The idle end of a dredge's auger turns on this part at 60 rpm, with sludge on one side of its seals and a bearing on the other.

Positions run outward from the end plate's outer face, as milled 1 mm deep for the bearing's housing.
- The auger's hub has a 40 mm bore from −101 to −16. A 12 mm pin crosses it at −31.
- Two lip seals for a 45 mm shaft sit between −9 and 7. They are pushed on from the auger's side.
- A bearing with a 35 mm bore sits from 36 to 59. It holds the auger endwise in both directions, by way of this part.
- There is free room out to 72.
- Digging loads the bearing with up to 4 kN across the axis; no torque passes.
- Grit reaches the first seal.
- 12 a year.

Gritty lips would soon cut a groove in soft stainless steel, so the part is 420, which can be hardened and still resists the water. It is turned in two chuckings; the seals' track is then induction hardened and ground.

The inner end is 39.97 mm for the hub's 40 mm bore, with a 12 mm cross hole at −31. From 0.5 mm outside the hub, a 15° cone rises from 41.5 to 45 mm, so the seals slide on without damage. The 45 mm track runs from −9 to 36, where its shoulder stops the bearing.

The bearing's seat is 35.012 mm, a light press fit. A groove of 33 mm diameter at 59 takes a circlip on the far side, which locates the auger both ways. The shaft ends at 66.

From the bearing's middle to the hub is 63.5 mm: 4 kN gives 254 N m, or 40 MPa in the full 40 mm section. The cross hole cuts the section modulus from 6280 to 3080 mm³, so the stress there can reach 82 MPa, and about twice that, 165 MPa, at the hole's edge. It reverses at every turn, so fatigue decides, not yield. Soft 420 has a tensile strength of some 655 MPa; half of that, times 0.81 for a machined surface and 0.84 for the size, leaves about 220 MPa when dry. Wet sludge lowers this by an amount not known here, so the hole is to be checked for cracks whenever the seals are changed.

The model, in CadQuery:

```python
"""Stub shaft."""

import cadquery as cq

SHAFT_TIGHT = 0.012
SHAFT_D = 40
CROSS_PIN_D = 12
SHROUD_L = 1040
SIDE_T = 12
SIDE_X = SHROUD_L / 2 + SIDE_T
FACING_DEPTH = 1
FACING_X = SIDE_X - FACING_DEPTH
AUGER_TUBE_L = 970
IDLE_COLLAR = 30
HUB_PIN = 15
IDLE_END = AUGER_TUBE_L / 2 + IDLE_COLLAR
IDLE_BEARING, IDLE_BEARING_Z = (35, 72, 23), 36  # self-aligning bearing 2207
IDLE_SEAL = (45, 62, 8)
STUB_IN, STUB_RING = -95, (33, 1.5)


def turned(*outline):
    """A round piece from the (diameter, z) points of its half section, revolved about Z."""
    return cq.Workplane("XZ").polyline([(d / 2, z) for d, z in outline]).close().revolve(360, (0, 0), (0, 1))


IDLE_RING_Z = IDLE_BEARING_Z + IDLE_BEARING[2]
STUB_END, STUB_PIN, STUB_TRACK = IDLE_RING_Z + 7, IDLE_END - FACING_X - HUB_PIN, IDLE_END - FACING_X + 0.5
STUB_OUTLINE = [(SHAFT_D - 3, STUB_IN), (SHAFT_D - 0.03, STUB_IN + 4), (SHAFT_D - 0.03, STUB_TRACK),
                (IDLE_SEAL[0] - 3.5, STUB_TRACK), (IDLE_SEAL[0], STUB_TRACK + 6.5), (IDLE_SEAL[0], IDLE_BEARING_Z),  # the seals' hard, ground track, with a lead-in of 15 degrees
                (IDLE_BEARING[0] + SHAFT_TIGHT, IDLE_BEARING_Z), (IDLE_BEARING[0] + SHAFT_TIGHT, STUB_END - 1), (IDLE_BEARING[0] - 2, STUB_END)]
STUB_GROOVE = (IDLE_RING_Z, IDLE_RING_Z + STUB_RING[1] + 0.1)

stub = turned((0, STUB_IN), *STUB_OUTLINE, (0, STUB_END))
stub = stub.cut(turned((STUB_RING[0], STUB_GROOVE[0]), (SHAFT_D, STUB_GROOVE[0]), (SHAFT_D, STUB_GROOVE[1]), (STUB_RING[0], STUB_GROOVE[1])))
stub = stub.cut(cq.Workplane("XZ", origin=(0, 0, STUB_PIN)).circle(CROSS_PIN_D / 2).extrude(SHAFT_D, both=True))

result = stub
```
